This is the main structure of a small racing quadcopter: it joins four motors and carries the electronics. Datum: the craft's centre, x right, y forward.

- Motors stand on top at (±54.3, ±40.9), each held from below by four M2 screws on a 12 mm circle, at 45 degrees to the line from the centre. A 4 mm clip turns on the shaft's end, which reaches 1.6 mm below the mounting face.
- A TPU guard snaps over each arm's end. The craft stands on the guards' floors, which are 2.2 mm thick.
- Boards on 20 x 20 mm M2 patterns, centred at y 10.5 and -19.5, and a spare pattern at 0.5. Their undersides, with bare joints, stand 3 mm above.
- Six posts on M3 screws at (±11.4, 48.5), (±12.2, 28) and (±10.6, -42.7).
- Thrust is 4 N a motor. A crash puts 50 N vertically on a point 18 mm beyond any motor's axis; keep 2.5 times in hand.
- Used on wet grass and concrete. Pilots break these, so a replacement must cost under €10 to make.
- 500 a year.

The knock sets the thickness and the price sets the material. Woven glass-epoxy bears about 340 MPa, doesn't conduct under the bare joints and costs far less than carbon. It is drilled and routed from flat sheet, body and arms in one piece, so no joint can work loose.

The arms are 10 mm wide and 4 mm thick. From the load to the arm's root is 57 mm: 50 x 57 / (10 x 4² / 6) = 107 MPa, 3.2 times in hand along the weave. At 3 mm it would be 1.8. At 37 degrees to the weave, as the arms lie if the plate is cut square to the sheet, the laminate bears only about 200 MPa: 1.9 times, too little. So the plate is cut at 45 degrees to the sheet's edges. Its outline can't show this: the program notes it, and every order for plates must say it. Every arm then runs within 8 degrees of the weave, where about 310 MPa gives 2.9 times, still to be tested.

Hollow curves ease the arms into the body, with 19 mm radius between front and rear arms. Each arm ends in a pad with a 3.6 mm lobe round every motor screw, which leaves 2.5 mm of laminate outside the 2.2 mm hole. A 5.5 mm hole clears the turning clip.

Windows in the body save weight away from the arms. Inside corners are 0.75 mm or more, so a 1.5 mm cutter reaches them all.

The part in build123d (millimetres):

```python
"""Bottom plate."""

import math
from build123d import *

# Cut the plate at 45 degrees to the sheet's edges: every arm then runs within 8 degrees of the weave.
WHEELBASE, ARM_ANGLE, ARM_W = 136, 37, 10
REACH = WHEELBASE / 2
ARM_ANGLES = (ARM_ANGLE, 180 - ARM_ANGLE, 180 + ARM_ANGLE, -ARM_ANGLE)
BOTTOM_T = 4
M2_HEAD_H = 2
GUARD_FLOOR = M2_HEAD_H + 0.2  # the craft stands on its guards; the motor screws' heads lie sunk in them
BELLY = GUARD_FLOOR
DECK = BELLY + BOTTOM_T
FRONT_POST, MID_POST, REAR_POST = (11.4, 48.5), (12.2, 28), (10.6, -42.7)  # 3-inch blades pass their sleeves by 2
POSTS = [(side * x, y) for x, y in (FRONT_POST, MID_POST, REAR_POST) for side in (1, -1)]
M2_HOLE, M3_HOLE = 2.2, 3.2
MOTOR_PCD = 12  # four M2, the 13xx to 16xx motor pattern
CLIP_RELIEF = 5.5  # under the motor's shaft end
MOTOR_HOLES = [(MOTOR_PCD / 2 * math.cos(a), MOTOR_PCD / 2 * math.sin(a)) for a in map(math.radians, (45, 135, 225, 315))]
STACK_PITCH, FRONT_STACK, REAR_STACK = 20, 10.5, -19.5  # the 20 x 20 board pattern
MID_STACK = REAR_STACK + STACK_PITCH  # shares its rear holes with the rear stack
STACK_HOLES = [(x * STACK_PITCH / 2, y * STACK_PITCH / 2) for x in (1, -1) for y in (1, -1)]
CROTCH_R, WINDOW_R, SLOT_R = 19, 1, 0.75
LOBE = MOTOR_HOLES[0][0]
PAD_HALF = [(-12, -ARM_W / 2 - 6, -6), (-LOBE, -LOBE, 3.6), (0, -10.8, -4), (LOBE, -LOBE, 3.6), (18.2, -15.1, -14)]
PAD_TIP = (14.2, 0, 1.4)
BOTTOM_TAIL = [(0, -16.3, 30), (5.5, -52, -6), (*REAR_POST, 3.8)]
BOTTOM_NOSE = [(*MID_POST, 3.3), (33.7, 38, -20), (*FRONT_POST, 3.9), (6, 57.3, -6), (0, 21.7, 30)]
REAR_ROOT, FRONT_ROOT = (34, 6), (28.3, 3)  # along the arm, and the fillet's radius
TIE_SLOT_L = 1.7
BOTTOM_ARROWS = [(3.3, 46, 41), (3.3, 29, 34)]
BOTTOM_PAIRS = [[(6.2, 32.5), (6.2, 42.5), (2.6, 37.5)]]
TAIL_SLOT = (3.3, -42.5)
STACK_WINDOW, STACK_WINDOW_R = 5, 2  # lightening under each stack
ARMS = [Rot(Z=angle) for angle in ARM_ANGLES]
MOTORS = [arm * Pos(REACH, 0, DECK) for arm in ARMS]
MOTOR_CENTRES = [(motor.position.X, motor.position.Y) for motor in MOTORS]


def at(place, *point):
    """A point of a placed piece, in the product's frame."""
    return [round(v, 3) for v in (place * Pos(*point)).position]


def belt(circles, grow=0):
    """The face inside a belt laid anticlockwise round circles (x, y, r), grown by so much."""
    normals = [math.atan2(y1 - y0, x1 - x0) - math.acos((r0 - r1) / math.hypot(x1 - x0, y1 - y0))
               for (x0, y0, r0), (x1, y1, r1) in zip(circles, circles[1:] + circles[:1])]
    arcs = []
    for (x, y, r), on, off in zip(circles, normals[-1:] + normals, normals):
        sweep = (off - on) % math.tau if r > 0 else -((on - off) % math.tau)
        arcs.append([(x + (r + grow) * math.cos(on + sweep * t), y + (r + grow) * math.sin(on + sweep * t)) for t in (0, 0.5, 1)])
    return Face(Wire([edge for arc, after in zip(arcs, arcs[1:] + arcs[:1])
                      for edge in (Edge.make_three_point_arc(*arc), Edge.make_line(arc[2], after[0]))]))


def mirrored(circles):
    return [(-x, y, r) for x, y, r in reversed(circles)]


def both_sides(half):
    return half + [circle for circle in mirrored(half) if circle[0]]


def on_arm(angle, circles, start=0):
    return [(*at(Rot(Z=angle), start + u, v)[:2], r) for u, v, r in circles]


def motor_pad():
    return PAD_HALF + [PAD_TIP] + [(u, -v, r) for u, v, r in reversed(PAD_HALF)]


def bottom_outline():
    crotch = ((ARM_W / 2 + CROTCH_R) / math.sin(math.radians(ARM_ANGLE)), 0, -CROTCH_R)
    rear_root = on_arm(-ARM_ANGLE, [(REAR_ROOT[0], -ARM_W / 2 - REAR_ROOT[1], -REAR_ROOT[1])])
    front_root = on_arm(ARM_ANGLE, [(FRONT_ROOT[0], ARM_W / 2 + FRONT_ROOT[1], -FRONT_ROOT[1])])
    return both_sides(BOTTOM_TAIL + rear_root + on_arm(-ARM_ANGLE, motor_pad(), REACH) + [crotch]
                      + on_arm(ARM_ANGLE, motor_pad(), REACH) + front_root + BOTTOM_NOSE)


def windows(arrows, pairs):
    middle = [[(x, y, WINDOW_R) for x, y in ([(-w, base), (w, base), (0, apex)] if apex > base else [(w, base), (-w, base), (0, apex)])]
              for w, base, apex in arrows]
    right = [[(x, y, WINDOW_R) for x, y in corners] for corners in pairs]
    return middle + right + [mirrored(window) for window in right]


def bottom_windows():
    ties = [[(side * TAIL_SLOT[0], TAIL_SLOT[1] + end * TIE_SLOT_L / 2, SLOT_R) for end in (1, -1)] for side in (1, -1)]
    squares = [[(u * STACK_WINDOW / 2, y + v * STACK_WINDOW / 2, STACK_WINDOW_R) for u, v in ((1, 1), (-1, 1), (-1, -1), (1, -1))]
               for y in (FRONT_STACK + STACK_WINDOW, REAR_STACK)]
    return windows(BOTTOM_ARROWS, BOTTOM_PAIRS) + ties + squares


def bottom_m2_holes():
    stacks = sorted({(x, y + centre) for centre in (FRONT_STACK, MID_STACK, REAR_STACK) for x, y in STACK_HOLES})
    return stacks + [tuple(at(motor, *hole)[:2]) for motor in MOTORS for hole in MOTOR_HOLES]


with BuildPart() as plate:
    extrude(belt(bottom_outline()), BOTTOM_T)
    extrude([belt(window) for window in bottom_windows()], BOTTOM_T, mode=Mode.SUBTRACT)
    with Locations(*POSTS):
        Hole(M3_HOLE / 2)
    with Locations(*bottom_m2_holes()):
        Hole(M2_HOLE / 2)
    with Locations(*MOTOR_CENTRES):
        Hole(CLIP_RELIEF / 2)

result = plate.part
```
